Crews change a drone's batteries through the top of its fuselage. This part closes that opening.
- Datum: nose tip, x aft, z up from the fuselage's joint line.
- The opening runs from x 70 to x 540 and takes in everything above z 56. It is about 188 mm wide at the middle.
- The outside must continue the surrounding shell, which is 2 mm thick. That surface is defined right across the opening, and its tool is available.
- Under the rim runs a 12 mm wide seat with soft foam, 1.5 mm thick when squeezed. The seat can take threaded bosses anywhere along its middle.
- Suction at 40 m/s: about 80 N in all.
- Rain must stay out. The part comes off at every battery change, outdoors, with one hand tool.
- 60 a year.

The shell's tool already covers the opening, so the hatch is vacuum formed on it in PC-ABS, then trimmed, drilled and painted. It needs no tool of its own, and its curve matches its surroundings. The wall is 2 mm, like the shell, so the outsides lie flush on the common seat.

It ends 0.6 mm short of the opening all round, which leaves room for paint; its lower edges are trimmed to z 56.6. With a gap of only 0.05 mm there, a 0.04 mm coat on each of the two edges would more than fill it, and the painted hatch would land on the shell's edge before it lies flush.

Suction is only about 7 N a screw with twelve screws; the foam decides their number. One sits at each end on the centreline, at x 76 and 534, and three along each side, at x 180, 305 and 430. That keeps the side screws 125 mm apart, so the thin edge presses the foam between them. From the last side screw to the one on the centreline the seat runs about 215 mm at the rear and 160 mm at the front, and with nothing between them the edge could lift there and let rain in. So one more screw sits in each corner of the seat, at x 76 and 534 and z 63 on the outside; no gap is over 125 mm. All are M3 in 3.4 mm holes along the middle of the seat, square to the skin, so one key opens the hatch. A rubber washer under each head, 3 x 7 x 1.5 mm, keeps rain out of the hole.

The model, in CadQuery:

```python
"""Hatch."""

import math
import cadquery as cq

BOND = 0.15  # glue line
SEAM = BOND / 2  # how far a half shell ends short of its parting plane
CLEAR = {2: 2.4, 3: 3.4, 4: 4.5, 5: 5.5, 6: 6.6}  # clearance holes
DRAFT = 2
FUSELAGE = [(0, 102, 121, -78, 2.2, 2.4), (290, 102, 121, -78, 2.5, 3.2), (400, 102, 119, -78, 2.6, 3.2), (560, 102, 111, -78, 2.8, 3.2),
            (660, 102, 101, -78, 3, 3.2), (820, 101, 93, -78, 3.3, 3.2), (965, 94, 85, -78, 3.5, 3.2), (1060, 82, 75, -70, 3.4, 3.2), (1190, 52, 58, -44, 3, 3.2)]
NOSE_PLAN, NOSE_TOP = 280, 290  # lengths over which the nose rounds off
SHELL = 2
FIREWALL_X = 965
HATCH_X, HATCH_Z, HATCH_SIDE_X = (70, 540), 56, (180, 305, 430)  # the opening, and the screws along its sides
COAMING_SEAT = 12


def sin(angle):
    return math.sin(math.radians(angle))


def cos(angle):
    return math.cos(math.radians(angle))


def faired(rows, x):
    """The row at station x, on curves that pass through the given rows and never overshoot them."""
    k = min(max(sum(row[0] <= x for row in rows) - 1, 0), len(rows) - 2)
    step = rows[k + 1][0] - rows[k][0]
    t, out = (x - rows[k][0]) / step, []
    for i in range(1, len(rows[0])):
        before, rate, after = ((rows[j + 1][i] - rows[j][i]) / (rows[j + 1][0] - rows[j][0]) for j in (max(k - 1, 0), k, min(k + 1, len(rows) - 2)))
        p, q = (2 * rate * other / (rate + other) if rate * other > 0 else 0 for other in (before, after))
        out.append((1 + 2 * t) * (1 - t) ** 2 * rows[k][i] + t * t * (3 - 2 * t) * rows[k + 1][i] + step * t * (1 - t) * ((1 - t) * p - t * q))
    return out


def rounding(distance, length):
    """What is left of a size at this distance from an end that rounds off over length."""
    return math.sqrt(1 - (1 - min(max(distance, 1e-4) / length, 1)) ** 2)


def arch(half, high, fullness, turn):
    """A point of a half section, turn 0 to 180; its sides lean in by the draft."""
    r = (abs(cos(turn)) ** fullness + abs(sin(turn)) ** fullness) ** (-1 / fullness)
    return (half - sin(DRAFT) * abs(high) * r * sin(turn)) * r * cos(turn), high * r * sin(turn)


def upper_hull(x, turn):
    half, top, _, fullness, _ = faired(FUSELAGE, x)
    return cq.Vector(x, *arch(half * rounding(x, NOSE_PLAN), top * rounding(x, NOSE_TOP), fullness, turn))


def inward(x, turn):
    """The unit normal that points into the hull."""
    here = upper_hull(x, turn)
    along = upper_hull(x + 0.01, turn) - here
    around = upper_hull(x, min(turn + 0.1, 180)) - upper_hull(x, max(turn - 0.1, 0))
    normal = along.cross(around).normalized()
    middle = (upper_hull(x, 0) + upper_hull(x, 180)) * 0.5
    return normal if normal.dot(middle - here) > 0 else normal * -1


def under(x, turn, wall):
    """The point at station x that lies one wall inside the hull."""
    if not wall:
        return upper_hull(x, turn)
    station = x
    for _ in range(3):
        normal = inward(station, turn)
        station = x - wall * normal.x
    point = upper_hull(station, turn) + normal * wall
    return cq.Vector(x, point.y, point.z)


def hoop(x, wall=0, count=16):
    """Points of a half section, from seam to seam."""
    points = [under(x, 180 * k / count, wall) for k in range(count + 1)]
    for k in (0, -1):
        points[k] = cq.Vector(x, points[k].y, 0)
    return points


def hull_stations(wall, past):
    """Stations that crowd toward the rounded end."""
    return [wall + (FIREWALL_X + past - wall) * ((k + 0.7) / 36.7) ** 2 for k in range(37)]


def half_body(wall=0):
    """The upper half hull as a solid; with wall, the room inside it, which reaches past the seam and an open end."""
    beyond, wires = cq.Vector(0, 0, -0.4 if wall else 2 * SEAM), []
    for x in hull_stations(wall, 1 if wall else 0):
        first, *between, last = hoop(x, wall)
        points = [first + beyond, *between, last + beyond]
        curve = cq.Edge.makeSpline(points, parameters=list(range(len(points))))
        wires.append(cq.Wire.assembleEdges([curve, cq.Edge.makeLine(points[-1], points[0])]))
    return cq.Workplane(obj=cq.Solid.makeLoft(wires))


def on_shell(x, turn):
    """A place on the top shell, z out of the skin."""
    return cq.Plane(origin=upper_hull(x, turn), normal=inward(x, turn) * -1)


def hatch_screws():
    """In the middle of the seat: one at each end, one in each corner, and a row along each side."""
    middle = COAMING_SEAT / 2
    screws = [on_shell(HATCH_X[0] + middle, 90), on_shell(HATCH_X[1] - middle, 90)]
    for x in (HATCH_X[0] + middle, *HATCH_SIDE_X, HATCH_X[1] - middle):
        turn = min((k / 2 for k in range(180)), key=lambda turn: abs(upper_hull(x, turn).z - HATCH_Z - middle - 1))
        screws += [on_shell(x, turn), on_shell(x, 180 - turn)]
    return screws


opening = cq.Workplane("XY", origin=(HATCH_X[0] + 0.6, 0, HATCH_Z + 0.6)).box(
    HATCH_X[1] - HATCH_X[0] - 1.2, 240, 150 - HATCH_Z - 0.6, centered=(False, True, False)
)  # room for paint all round

hatch = half_body().cut(half_body(SHELL)).intersect(opening)

drill = cq.Solid.makeCylinder(CLEAR[3] / 2, 12, cq.Vector(0, 0, -6))
holes = [drill.moved(cq.Location(place)) for place in hatch_screws()]

result = cq.Workplane(obj=hatch.val().cut(*holes).clean())
```
